The cook sets a baker's temperature with this part; 3,000 are needed a year.

Datum: the panel's front face, on the thermostat's axis.

1. Shaft: 6 mm, with a flat that leaves 4.6 mm. It ends 23 mm in front of the panel.
2. Two screw heads, 8 mm across and 3.1 mm high, sit 14 mm to each side of the shaft. They should be hidden.
3. The shaft turns 250° clockwise from 50 to 300 °C, evenly. At 50 °C its flat faces right, seen from the front. The setting is read at the top, to 10 °C.
4. Neighbouring controls begin 44 mm from the axis.
5. It pushes on from the front and must not work loose. A bought spring clip, 5 mm long and 0.3 mm thick, is available for the shaft.
6. Greasy fingers and warmth; it must not feed a flame.

250° for 250 °C makes each 10 °C step 10°, so the scale has 26 ticks, every fifth one with its figure. They need a wide ring to be legible. I give the knob a sloping skirt of 56 mm, which also hides the screw heads. The ticks are grooves, formed by ridges in the mould, so they can't wear off like print.

With ticks alone, the cook couldn't tell 150 from 200 °C without counting. So the skirt has the figures 50, 100, 150, 200, 250 and 300, each outside its tick and upright when it comes to the top. They are 3 mm high and moulded in, 0.3 to 0.4 mm deep. The ticks end 4 mm inside the skirt's edge to leave room for them.

The part that the fingers hold is 42 mm across, with a dished top. The whole knob is 26 mm high.

It is injection-moulded in flame-retardant PC-ABS. Behind, it is cored to walls of about 2 mm, which avoids sink marks and makes room for the screw heads. A central hub begins 6 mm up. Its mouth has a wider D-shaped seat, 5 mm deep, for the spring clip. Beyond that a closer D-bore, 0.4 mm over the shaft, guides the shaft's end and keeps the knob from wobbling.

The part in FreeCAD (millimetres):

```python
"""Knob. Dished grip on a graduated skirt, cored from behind round a D-bore. z = 0 is the back of the skirt, 1 mm in front of the panel; the tick for 50 C lies toward +x."""

import math

import FreeCAD as App
import Part
from FreeCAD import Vector

SKIRT_D = 56
KNOB_D = 42
KNOB_H = 26
KNOB_WALL = 2
SHAFT_D = 6
SHAFT_FLAT = 4.6
HUB_Z, CLIP_L, CLIP_T = 6, 5, 0.3  # the mouth of the knob's hub, and the spring clip in it
TICKS, TICK_STEP = 26, 10  # one tick for each 10 C from 50 to 300, read at the top
FIGURE_W, FIGURE_H, FIGURE_PITCH, STROKE = 1.5, 2.7, 2.1, 0.45  # seen from the front; along the skirt's slope they are 3 high
FIGURES = {  # outlines, each corner given by its column and row
    "0": ["00 30 35 05", "11 21 24 14"],
    "1": ["10 20 25 15"],
    "2": ["30 00 03 23 24 04 05 35 32 12 11 31"],
    "3": ["00 30 35 05 04 24 23 03 02 22 21 01"],
    "5": ["00 30 33 13 14 34 35 05 02 22 21 01"],
}
ORIGIN, Z_AXIS = Vector(0, 0, 0), Vector(0, 0, 1)


def closed_wire(points):
    """A closed polygon through a list of points."""
    return Part.makePolygon(points + points[:1])


def turned(*points):
    """A solid of revolution about z from its (radius, z) corners."""
    profile = closed_wire([Vector(radius, 0, z) for radius, z in points])
    return Part.Face(profile).revolve(ORIGIN, Z_AXIS, 360)


def knob_hollow():
    """The knob's inside, with a seat for the clip and a D-bore that guides the shaft's end"""
    skirt, r, w, roof = SKIRT_D / 2, KNOB_D / 2, KNOB_WALL, KNOB_H - 2 - KNOB_WALL
    return (
        turned((0, 0), (skirt - w, 0), (skirt - w - 0.1, 0.6), (r - w, 4), (r - w - 1.4, roof + 1), (r - w - 2.4, roof + 2), (14, roof + 2), (5, roof), (4.7, HUB_Z), (0, HUB_Z))
        .fuse(d_section(0, HUB_Z + CLIP_L, 2 * CLIP_T))
        .fuse(d_section(HUB_Z + CLIP_L, roof, 0.4, 0.6))
    )


def d_section(start, end, grow=0, angle=0):
    """The D-shaft's section, larger by grow, from height start to height end, narrowing by angle as it goes."""
    d = SHAFT_D + grow
    flat = d / 2 - SHAFT_FLAT - grow
    lean = (end - start) * math.tan(math.radians(angle))
    profile = closed_wire([Vector(0, 0, start), Vector(0, -d / 2, start), Vector(0, lean - d / 2, end), Vector(0, 0, end)])
    shaft = Part.Face(profile).revolve(ORIGIN, Z_AXIS, 360)
    side = closed_wire([Vector(-d, flat, start), Vector(-d, d, start), Vector(-d, d, end), Vector(-d, flat + lean, end)])
    kept = Part.Face(side).extrude(Vector(2 * d, 0, 0))
    return shaft.common(kept)


def figures(number, x, z):
    """A number to sink in the skirt toward +x: its foot is at x, and its floor slopes down from z. Its sides run along z, the way the mould opens."""
    w, h, s = FIGURE_W, FIGURE_H, STROKE
    columns, rows = (0, s, w - s, w), (0, s, (h - s) / 2, (h + s) / 2, h - s, h)
    left = ((len(number) - 1) * FIGURE_PITCH + w) / 2
    prisms = []
    for n, digit in enumerate(number):
        wires = [
            closed_wire(
                [
                    Vector(x + rows[int(row)], left - n * FIGURE_PITCH - columns[int(column)], z - rows[int(row)] / 2)
                    for column, row in outline.split()
                ]
                if False
                else [
                    Vector(x + rows[int(corner[1])], left - n * FIGURE_PITCH - columns[int(corner[0])], z - rows[int(corner[1])] / 2)
                    for corner in outline.split()
                ]
            )
            for outline in FIGURES[digit]
        ]
        prisms.append(Part.makeFace(wires, "Part::FaceMakerBullseye").extrude(Vector(0, 0, 1)))
    return prisms


skirt, r, h = SKIRT_D / 2, KNOB_D / 2, KNOB_H
profile = Part.Wire(
    [
        Part.makePolygon([Vector(0, 0, h - 2), Vector(5, 0, h - 2)]),
        Part.Arc(Vector(5, 0, h - 2), Vector(9.5, 0, h - 1.4), Vector(14, 0, h)).toShape(),
        Part.makePolygon(
            [
                Vector(14, 0, h),
                Vector(r - 1.5, 0, h),
                Vector(r, 0, 5.5),
                Vector(skirt - 0.05, 0, 2),
                Vector(skirt, 0, 0),
                Vector(0, 0, 0),
                Vector(0, 0, h - 2),
            ]
        ),
    ]
)
knob = Part.Face(profile).revolve(ORIGIN, Z_AXIS, 360)
rim = [e for e in knob.Edges if isinstance(e.Curve, Part.Circle) and abs(e.Curve.Radius - (r - 1.5)) < 1e-6]
knob = knob.makeFillet(3, rim).cut(knob_hollow())

x = r + 0.8
groove = Part.Face(closed_wire([Vector(x, -0.7, 5.3), Vector(x, 0, 4.7), Vector(x, 0.7, 5.3)]))
tick = groove.extrude(Vector(1, 0, -0.5) * 2.2)
ticks = [tick.rotated(ORIGIN, Z_AXIS, k * TICK_STEP) for k in range(TICKS)]

# Every fifth tick has its figure, as deep as the ticks
scale = [
    figure.rotated(ORIGIN, Z_AXIS, k * TICK_STEP)
    for k in range(0, TICKS, 5)
    for figure in figures(str(50 + 10 * k), x + 2.9, 3.25)
]

result = knob.cut(Part.makeCompound(ticks + scale))
Part.show(result)
```
